The nose of a 3.2 kg floor robot runs on one small swivelling wheel. Design the wheel itself. Datum: its axle's centre.

- Turns freely on a fixed steel pin of 3 mm.
- Fork cheeks: inner faces 14.9 apart at the axle.
- The fork's plate lies 14 above the axle, and the floor 12 below it.
- The head of the swivel's stem, 7 across, hangs 1.4 below the plate; its centre is 7 ahead of the axle.
- Load: up to 31 N, if the robot is set down nose first.
- Travel at 0.28 m/s, with frequent pivoting on the spot and door strips of 5 mm.
- Hard floors and rugs, with dust and hair; it mustn't scratch or mark wood.
- Yearly need: 60,000.

The floor fixes the radius at 12 mm. For fluff, 2 mm remain to the fork's plate, but only 1.1 mm to the edge of the stem's head. PA6 runs dry on steel: 31 N over 3 × 14 mm is 0.74 MPa, and at 0.28 m/s the bore slides at only 0.28 × 1.5 / 12 = 0.035 m/s. So the wheel is its own bearing, with a bore of 3.2 mm.

The hub is 14 mm long, which keeps the wheel upright on the pin and leaves 0.9 mm between the cheeks. The tread is 13 mm wide and barrelled, from 24 mm across in the middle to 21.6 at the ends. It therefore touches a hard floor near its middle, pivots with little scrubbing, and holds its end corners 1.2 mm off the wood.

A solid wheel would sink as it cools. I core it from both sides to a web of 2.4 mm and part the mould there. The seam then runs round the crown, on which the wheel rolls, so flash there is limited to 0.05 mm to spare the wood. The gate is on the web, where its stub touches neither the floor nor the cheeks.

The model, in OpenSCAD:

```openscad
// Caster roller, drawn lying on its side: the axle runs along z, with its centre at the origin.

$fn = 96;

CASTER_R = 12;

r = CASTER_R;
crown = 1.2;      // how far the tread bulges at its middle
tread_h = 6.5;    // half the width of the tread
tread_r = (tread_h * tread_h + crown * crown) / (2 * crown);
tread_a = asin(tread_h / tread_r);
steps = 24;

// The crowned tread, from its low edge to its high edge.
tread = [
    for (i = [0 : steps])
        let (a = tread_a * (2 * i / steps - 1))
            [r - tread_r + tread_r * cos(a), tread_r * sin(a)]
];

// A profile (r, z) revolved about z.
module turned(points) {
    rotate_extrude() polygon(points);
}

turned(concat(
    [[1.6, -7], [3.6, -7], [3.8, -1.2], [r - 2.8, -1.2], [r - 3.2 + 0.6, -tread_h]],
    tread,
    [[r - 2.6, tread_h], [r - 2.8, 1.2], [3.8, 1.2], [3.6, 7], [1.6, 7]]
));
```
